The upright tail of a machine's hull has an opening behind a screwed cover. Something must keep hose water (IP55) out of that joint, also after the cover has been off many times.

Measure down from the crease where the tail begins, and sideways from the middle.

- The opening in the frame is 450 mm wide and 60 high, with 12 mm corner radii, centred 65 below the crease.
- The hull is 510 wide; the tail is 137 high.
- Five M6 screws hold the cover: 240 to each side at 16 and 114 below the crease, and one in the middle at 114.
- Each screw enters a nut whose head, 13 mm across, stands 1.5 mm proud of the frame. The cover is drawn down onto these heads.
- 50 a year.

The nut heads fix the closed gap at 1.5 mm, so the seal has to be thicker than that and soft enough for five screws to close. Closed-cell foam 2.5 mm thick is squeezed by 1 mm, or 40%, and the heads keep it from being crushed further.

It is one flat frame, laser-cut from self-adhesive sheet, so it has no joints at the corners. The adhesive holds it to the hull while the cover is off.

The outside measures 510 × 122 mm and the window repeats the opening. That leaves a land 30 mm wide at the sides and 31 above and below. The holes are 14 mm, to pass the 13 mm heads. At the side screws, 8 mm of foam remains on each side of the hole; toward the upper and lower edges there is 5 mm.

CAD program (CadQuery, mm):

```python
"""Tail gasket."""

import cadquery as cq

HULL_W = 510
WALL = 4
RAIL, WINDOW_R, WINDOW_MARGIN = 26, 12, 19
GASKET_T = 2.5
GASKET_EDGE = 12
SCREW_X = 240
TAIL_ROWS = (16, 114)  # screw rows, down from the crease
RIVET_NUT = {6: (9, 13, 22), 8: (11, 16, 27)}
INNER_W = HULL_W - 2 * WALL

TAIL_SCREWS = [(x, -row) for row in TAIL_ROWS for x in (-SCREW_X, SCREW_X)] + [(0, -TAIL_ROWS[1])]

thread = 6
first, last = -TAIL_ROWS[1], -TAIL_ROWS[0]
middle = (0, (first + last) / 2, 0)

window = (
    cq.Workplane("XY", origin=middle)
    .rect(INNER_W - 2 * RAIL, last - first - 2 * WINDOW_MARGIN)
    .extrude(GASKET_T)
    .edges("|Z")
    .fillet(WINDOW_R)
)

screw_holes = (
    cq.Workplane("XY")
    .pushPoints(TAIL_SCREWS)
    .circle(RIVET_NUT[thread][1] / 2 + 0.5)
    .extrude(GASKET_T)
)

seal = (
    cq.Workplane("XY", origin=middle)
    .rect(HULL_W, last - first + 2 * GASKET_EDGE)
    .extrude(GASKET_T)
    .edges("|Z")
    .fillet(2)
    .cut(window)
    .cut(screw_holes)
)

result = seal
```
